- **Job:** the middle top cover of a robot body that floods when lowered and must drain when lifted. It keeps debris off the machinery. Payload is borne by the two cross tubes directly under this cover's front and rear edges.
- **Datum:** the robot's centre, x to its left, y rearward.
- **Fixing points:** M4 threads in two cross tubes, at x = ±91, y = ±215.
- **Neighbouring covers:** the front and rear covers end at y = ±228.75. The side covers' top edges lie 21.5 mm below the deck's top face.
- **Hull plates:** outer faces at x = ±259.5, with their upper edges 4 mm below the deck's top face.
- **Must pass through:** a 46 mm hose near x = 56, y = 85; a hoisting shackle at x = 0, y = 75; and a cable guide 124 mm across at x = 118, y = 85.
- **Conditions:** fresh water, knocks, bare hands at the opening.
- **Quantity:** 60 a year, with no dies made for it.

Water has to pass almost everywhere, and payload presses straight through the cover's edges into the tubes, so it is 1.5 mm aluminium 5052, punched with hexagons 7 mm across at 9 mm pitch. That leaves 2 mm webs. A turret punch does this with a standard tool.

The left and right sides are folded down by 20 mm. The flanges stiffen the thin sheet, cover the hull plates' upper edges with 1 mm to spare, and end 1.5 mm above the side covers. The deck is 454.5 mm long, which leaves the same 1.5 mm at the front and rear covers.

One opening of 280 × 72 mm serves hose, cables and shackle. It runs into a round of 128 mm that leaves 2 mm about the cable guide. The sheet stays plain around the opening, where it is cut most. Four 5 mm holes give the M4 screws room for the welded frame's errors. The edges are brushed before powder coating, since hands reach in here.

The part in build123d (millimetres):

```python
"""Deck. Its x is the robot's y, and its y points to the robot's right; z counts from the floor, with the top face at 520."""

from math import atan2, cos, degrees, dist, floor, hypot, pi, radians, sin, sqrt, tan
from build123d import *

BODY_HALF_WIDTH = 262
DECK = 520
SEAM = 228
SEAM_GAP = 1.5
SKIN = 1.5
BEND_RADIUS = 2
DECK_FLANGE = 20
MESH_PITCH = 9
MESH_FLATS = 7
MESH_ROW = MESH_PITCH * sin(pi / 3)
HATCH_Y, HATCH_LENGTH, HATCH_WIDTH = 85, 280, 72
TOP_SCREW_X, TOP_SCREW_INSET = 91, 13
COVER_HOLE = 5
TETHER_AT = (118, HATCH_Y)
FAIRLEAD_RIM = 62


def polar(radius, angle, centre=(0, 0)):
    return centre[0] + radius * cos(radians(angle)), centre[1] + radius * sin(radians(angle))


def bolt_circle(radius, count, start=0, centre=(0, 0)):
    return [polar(radius, start + 360 * k / count, centre) for k in range(count)]


def mesh(x0, x1, y0, y1, keep=lambda x, y: True, rows_along_x=False):
    """Middles of the hexagons that lie whole in a field; their lines run along y, or else along x."""
    if rows_along_x:
        return [(x, y) for y, x in mesh(y0, y1, x0, x1, lambda y, x: keep(x, y))]
    lines = 2 * floor((x1 - x0 - MESH_PITCH) / MESH_ROW / 2) + 1
    steps = floor(2 * (y1 - y0 - MESH_FLATS) / MESH_PITCH) + 1
    x_first, y_first = (x0 + x1 - (lines - 1) * MESH_ROW) / 2, (y0 + y1 - (steps - 1) * MESH_PITCH / 2) / 2
    spots = [(x_first + i * MESH_ROW, y_first + j * MESH_PITCH / 2) for i in range(lines) for j in range(i % 2, steps, 2)]
    return [spot for spot in spots if keep(*spot)]


def perforated(edge, hexagons=(), holes=(), slots=(), rows_along_x=False):
    """A flat wall with its mesh, round holes (x, y, d) and slots (x, y, length, width, angle)."""
    inner = [Wire.make_polygon(bolt_circle(MESH_FLATS / sqrt(3), 6, 30 * rows_along_x, spot)) for spot in hexagons]
    with BuildSketch() as cuts:
        for x, y, d in holes:
            with Locations((x, y)):
                Circle(d / 2)
        for x, y, length, width, angle in slots:
            with Locations((x, y)):
                SlotOverall(length, width, angle)
    return Face(edge, inner + (cuts.wires() if holes or slots else []))


def folds(profile, thickness, radius):
    """For a sheet whose outside runs counter-clockwise through profile (y, z): each wall's plane, where its flat begins and ends, and the bend after it."""
    heading = [atan2(b[1] - a[1], b[0] - a[0]) for a, b in zip(profile, profile[1:])]
    turn = [(b - a) % (2 * pi) for a, b in zip(heading, heading[1:])] + [0]
    setback = [0] + [(radius + thickness) * tan(angle / 2) for angle in turn]
    planes = [Plane((0, *a), x_dir=(1, 0, 0), z_dir=(0, -sin(h), cos(h))) for a, h in zip(profile, heading)]
    return [(planes[k], setback[k], dist(profile[k], profile[k + 1]) - setback[k + 1], degrees(turn[k])) for k in range(len(planes))]


def wall_edge(half_width, start, end, notch=None):
    """A wall's rectangle, with a notch (half width, depth) in the middle of its first edge."""
    dent = [(-notch[0], start), (-notch[0], start + notch[1]), (notch[0], start + notch[1]), (notch[0], start)] if notch else []
    return Wire.make_polygon([(-half_width, start), *dent, (half_width, start), (half_width, end), (-half_width, end)])


def folded(profile, half_width, thickness, radius, cuts, notch=None):
    """That sheet as a solid; cuts holds, for each wall that has any, what perforated() takes."""
    solids = []
    for k, (plane, start, end, angle) in enumerate(folds(profile, thickness, radius)):
        wall = perforated(wall_edge(half_width, start, end, None if k else notch), **cuts.get(k, {}))
        solids.append(Solid.extrude(plane * wall, plane.z_dir * thickness))
        if angle:
            edge = Wire.make_polygon([plane.from_local_coords((x, end, z)) for x, z in ((-half_width, 0), (half_width, 0), (half_width, thickness), (-half_width, thickness))])
            solids.append(Solid.revolve(Face(edge), angle, Axis(plane.from_local_coords((0, end, thickness + radius)), plane.x_dir)))
    return solids[0].fuse(*solids[1:], glue=True)


DECK_HALF_LENGTH = SEAM - SEAM_GAP / 2
DECK_PROFILE = [(BODY_HALF_WIDTH, DECK - DECK_FLANGE), (BODY_HALF_WIDTH, DECK), (-BODY_HALF_WIDTH, DECK), (-BODY_HALF_WIDTH, DECK - DECK_FLANGE)]


def deck_cuts():
    """The deck's own x is the robot's y."""
    fairlead = (HATCH_Y, BODY_HALF_WIDTH + TETHER_AT[0])  # the hatch ends in a round that the fairlead fills

    def clear_of_hatch(x, y):
        return hypot(x - HATCH_Y, max(abs(y - BODY_HALF_WIDTH) - (HATCH_LENGTH - HATCH_WIDTH) / 2, 0)) > HATCH_WIDTH / 2 + 32 and dist((x, y), fairlead) > FAIRLEAD_RIM + 14

    across = (30, 2 * BODY_HALF_WIDTH - 30)
    hexagons = mesh(-196, HATCH_Y - 25, *across, clear_of_hatch) + mesh(HATCH_Y + 25, 196, *across, clear_of_hatch)
    holes = [(i * (SEAM - TOP_SCREW_INSET), BODY_HALF_WIDTH + j * TOP_SCREW_X, COVER_HOLE) for i in (-1, 1) for j in (-1, 1)]
    return {1: dict(hexagons=hexagons, holes=[*holes, (*fairlead, 2 * FAIRLEAD_RIM + 4)], slots=[(HATCH_Y, BODY_HALF_WIDTH, HATCH_LENGTH, HATCH_WIDTH, 90)])}


with BuildPart() as deck:
    add(folded(DECK_PROFILE, DECK_HALF_LENGTH, SKIN, BEND_RADIUS, deck_cuts()), clean=False)

result = deck.part
```
